Carries a robotic welding torch on a collision clutch. Datum: torch axis, x forward from the face where the torch's insulating disc bears, z up to the clutch.

- Clutch: flat face at x −21, z 116.5, facing back; 12 mm spigot under 10 mm long; 5 mm dowel at y 12.3; screw from the front, head up to 17 mm.
- Steel neck sleeve: hub 40.05 mm, 14.4 mm long, fitted from behind; its 33 mm barrel runs on forward. An 8 mm dowel from below clocks it at x 7.5.
- Sleeve's air inlet: on top, x 7.5. Supply: rear-facing G1/8 fitting with a check cartridge 8 mm long behind it, 6 bar.
- Housing: 69 mm across, 0.2 mm clear behind x 0; the insulating disc in it, 65 mm across and 8 mm thick, bears on the arm; four M5 x 25 screws on radius 27.5 at 45°, entering the housing 8 mm behind the face; 4 mm pin at y 11.2, z −25.1.
- Crash: 200 N down at x 350.
- −25 to 55 °C, spatter; 200 a year.

The crash puts about 69 N·m through the arm, and the robot carries its mass, so I mill it from 6061-T6 and anodise it.

The foot is 16 mm thick. Its 40 mm seat ends at a 1.5 mm lip that stops the sleeve. Above the foot, a web flared to the foot's width joins a column 33 mm wide. The column's rear part starts at z 40, which clears the housing by 5.5 mm. Just below that the section is weakest: about 85 MPa against 276 MPa yield.

Air needs one 7.5 mm drilling, made from below through the sleeve dowel's hole, so no extra hole needs a plug. The drilling reaches x 11.25 but the web ends at x 10, so a 14 mm wide rib covers it.

A 19 x 29 mm window takes out about 32 g where the column is 23.5 mm deep. The boss has an 18 mm room for the screw's head, over a 10 mm shoulder.

CAD program (CadQuery, mm):

```python
"""Holder arm."""

import math
import cadquery as cq

ARM_REACH = 116.5  # torch axis to mounting bore
COLLAR_R = 34.5  # housing collar and arm foot
BLEND_R = 4  # hollow blends on arm and housing
LEAD = 0.5  # lead-in chamfers
FOOT_T = 16
WEB_X = (4.5, 10)
WEB_CORNER_R = 5
BOSS_R, BOSS_X, BOSS_FRONT_X = 16.5, -21, 11
COLUMN_X, COLUMN_Z, COLUMN_CORNER_R = -13.5, 40, 6
WINDOW_W, WINDOW_H, WINDOW_R, WINDOW_Z = 19, 29, 7, 77.5
MOUNT_D, MOUNT_L = 12, 10  # H7, for the collision clutch's spigot
MOUNT_HEAD_D = 18  # room for the clutch screw's head
DOWEL_D = 5
DOWEL_Y = 12.3
DOWEL_IN = 6
PORT_Z = 54.5
PORT_D = 9.73
PORT_CORE = 8.8
PORT_TAP, PORT_DEPTH, PORT_THROAT, PORT_THROAT_L = 14, 15.5, 6, 20
FOOT_BORE_D, FOOT_BORE_L, FOOT_LIP_D = 40, 14.5, 33.5  # H7 seat of the sleeve's hub, and the lip that stops it
FOOT_SCREW_R, FOOT_SCREW_GRIP = 27.5, 9.5  # four M5 from the front
FOOT_PIN_ANGLE = 156  # from the top
AIR_X, AIR_D, AIR_TOP = 7.5, 7.5, 53  # one drilling up the arm, in line with the sleeve's dowel
RIB_R, RIB_Z, RIB_ROOT_R = 7, 51, 12  # the rib on the arm's front that holds it
FUNNEL = 60
DISC_T = 8
SLEEVE_DOWEL_D = 8
CLEAR = {3: 3.4, 5: 5.5}
CBORE_D = {3: 6.5, 4: 7.5, 5: 9.5}
LOCATOR_D = 4
FOOT_PIN_L = 20
PIN_ROOM = 1
PRESS = 0.03  # a reamed hole in metal is so much under its pin
DRILL_POINT = 140


def clock(radius, angle):
    """y, z of a point at an angle from the top."""
    return radius * math.sin(math.radians(angle)), radius * math.cos(math.radians(angle))


FOOT_SCREWS = [clock(FOOT_SCREW_R, 45 + 90 * i) for i in range(4)]
FOOT_PIN = clock(FOOT_SCREW_R, FOOT_PIN_ANGLE)


def facing(x, y=0, z=0, way=1):
    """Square to the torch axis: z points forward (way 1) or back (way -1), x up."""
    return cq.Plane(origin=(x, y, z), xDir=(0, 0, 1), normal=(way, 0, 0))


def funnel_depth(mouth, d, angle=FUNNEL):
    return (mouth - d) / 2 / math.tan(math.radians(angle / 2))


def turned(profile):
    """A body of revolution about z from (diameter, z) points."""
    return (
        cq.Workplane("XZ")
        .polyline([(d / 2, z) for d, z in profile])
        .close()
        .revolve(360, (0, 0, 0), (0, 1, 0))
    )


def bore(*steps, lead=0.0):
    """A stepped hole down from z = 0, from (diameter, depth) steps, with a lead-in at its mouth."""
    first = steps[0][0]
    profile, top = [(0, 0), (first + 2 * lead, 0)], lead
    for d, depth in steps:
        profile += [(d, -top), (d, -depth)]
        top = depth
    return turned(list(dict.fromkeys(profile + [(0, -top)])))


def pin_hole(d, depth, fit=0.0):
    return bore((d + fit, depth + PIN_ROOM), lead=0.3)


def placed(body, plane):
    """A body moved from the origin onto a plane."""
    return body.val().moved(cq.Location(plane))


def web_outline():
    """The two straight flanks that run from the foot up to the boss."""
    lean = math.degrees(math.asin((COLLAR_R - BOSS_R) / ARM_REACH))
    (y0, z0), (y1, z1) = clock(COLLAR_R, 90 - lean), clock(BOSS_R, 90 - lean)
    return [(y0, z0), (y1, ARM_REACH + z1), (-y1, ARM_REACH + z1), (-y0, z0)]


def foot_outline(r, z, root_r):
    """The foot, and the round-ended rib that rises from it, with its roots rounded."""
    return (
        cq.Sketch()
        .circle(COLLAR_R)
        .push([(0, z / 2)])
        .rect(2 * r, z)
        .reset()
        .push([(0, z)])
        .circle(r)
        .reset()
        .clean()
        .vertices(cq.selectors.BoxSelector((-COLLAR_R, 1, -1), (COLLAR_R, COLLAR_R, 1)))
        .fillet(root_r)
        .reset()
    )


def under(x, y, z=0):
    """At a point, with z down and x forward."""
    return cq.Plane(origin=(x, y, z), xDir=(1, 0, 0), normal=(0, 0, -1))


raised = cq.Workplane("YZ").placeSketch(foot_outline(BOSS_R, ARM_REACH, WEB_CORNER_R)).extrude(WEB_X[0])
plate = (
    cq.Workplane("YZ", origin=(WEB_X[0], 0, 0))
    .rect(4 * COLLAR_R, 4 * ARM_REACH)
    .extrude(WEB_X[1] - WEB_X[0])
)
front = (
    cq.Workplane("YZ", origin=(WEB_X[1], 0, 0))
    .placeSketch(foot_outline(RIB_R, RIB_Z, RIB_ROOT_R))
    .extrude(FOOT_T - WEB_X[1])
)
blends = (
    raised.union(plate)
    .union(front)
    .edges()
    .filter(
        lambda e: any(abs(e.Center().x - x) < 0.01 for x in WEB_X)
        and abs(e.Center().y) < 1.5 * COLLAR_R
        and abs(e.Center().z) < 1.5 * ARM_REACH
    )
    .fillet(BLEND_R)
)

# Foot and web
flanks = web_outline()
web = (
    cq.Sketch()
    .circle(COLLAR_R)
    .push([(0, ARM_REACH)])
    .circle(BOSS_R)
    .reset()
    .polygon(flanks + flanks[:1])
    .clean()
)
arm = cq.Workplane("YZ").placeSketch(web).extrude(FOOT_T).intersect(blends)

# Column and boss
column = (
    cq.Workplane("YZ", origin=(0, 0, (COLUMN_Z + ARM_REACH) / 2))
    .rect(2 * BOSS_R, ARM_REACH - COLUMN_Z)
    .extrude(COLUMN_X)
    .edges("|X and <Z")
    .fillet(COLUMN_CORNER_R)
)
boss = (
    cq.Workplane("YZ", origin=(BOSS_FRONT_X, 0, ARM_REACH))
    .circle(BOSS_R)
    .extrude(BOSS_X - BOSS_FRONT_X)
)
arm = arm.union(column).union(boss).faces("<X").edges().chamfer(LEAD)

# Window
window = (
    cq.Workplane("YZ", origin=(-FOOT_T, 0, WINDOW_Z))
    .rect(WINDOW_W, WINDOW_H)
    .extrude(2 * FOOT_T)
    .edges("|X")
    .fillet(WINDOW_R)
)
arm = (
    arm.cut(window)
    .edges(
        cq.selectors.BoxSelector(
            (COLUMN_X - 0.01, -WINDOW_W / 2 - 1, WINDOW_Z - WINDOW_H / 2 - 1),
            (COLUMN_X + 0.01, WINDOW_W / 2 + 1, WINDOW_Z + WINDOW_H / 2 + 1),
        )
    )
    .chamfer(LEAD)
)

# Mounting bore and dowel
mount = bore((MOUNT_D, MOUNT_L), (MOUNT_HEAD_D, BOSS_FRONT_X - BOSS_X), lead=0.3)
dowel = pin_hole(DOWEL_D, DOWEL_IN, -PRESS)
arm = arm.cut(placed(mount, facing(BOSS_X, 0, ARM_REACH, -1)))
arm = arm.cut(placed(dowel, facing(BOSS_X, DOWEL_Y, ARM_REACH, -1)))

# Seat of the coupling, and the housing's screws and pin
seat = bore((FOOT_BORE_D, FOOT_BORE_L), (FOOT_LIP_D, FOOT_T), lead=LEAD)
screw = bore((CBORE_D[5], FOOT_T - FOOT_SCREW_GRIP), (CLEAR[5], FOOT_T))
foot_pin = pin_hole(LOCATOR_D, (FOOT_PIN_L - DISC_T) / 2, -PRESS)
arm = arm.cut(placed(seat, facing(0, way=-1)))
for y, z in FOOT_SCREWS:
    arm = arm.cut(placed(screw, facing(FOOT_T, y, z)))
arm = arm.cut(placed(foot_pin, facing(0, *FOOT_PIN, -1)))

# Air port, and the drilling that enters through the hole of the sleeve's dowel
port = bore((PORT_D, PORT_TAP), (PORT_CORE, PORT_DEPTH), (PORT_THROAT, PORT_THROAT_L))
sleeve_dowel = bore((SLEEVE_DOWEL_D - PRESS, COLLAR_R), lead=LEAD)
drilling = turned([(0, 0), (AIR_D, 0), (AIR_D, AIR_TOP), (0, AIR_TOP + funnel_depth(AIR_D, 0, DRILL_POINT))])
arm = arm.cut(placed(port, facing(COLUMN_X, 0, PORT_Z, -1)))
arm = arm.cut(placed(sleeve_dowel, under(AIR_X, 0, -COLLAR_R)))
arm = arm.cut(drilling.translate((AIR_X, 0, 0)))

result = arm
```
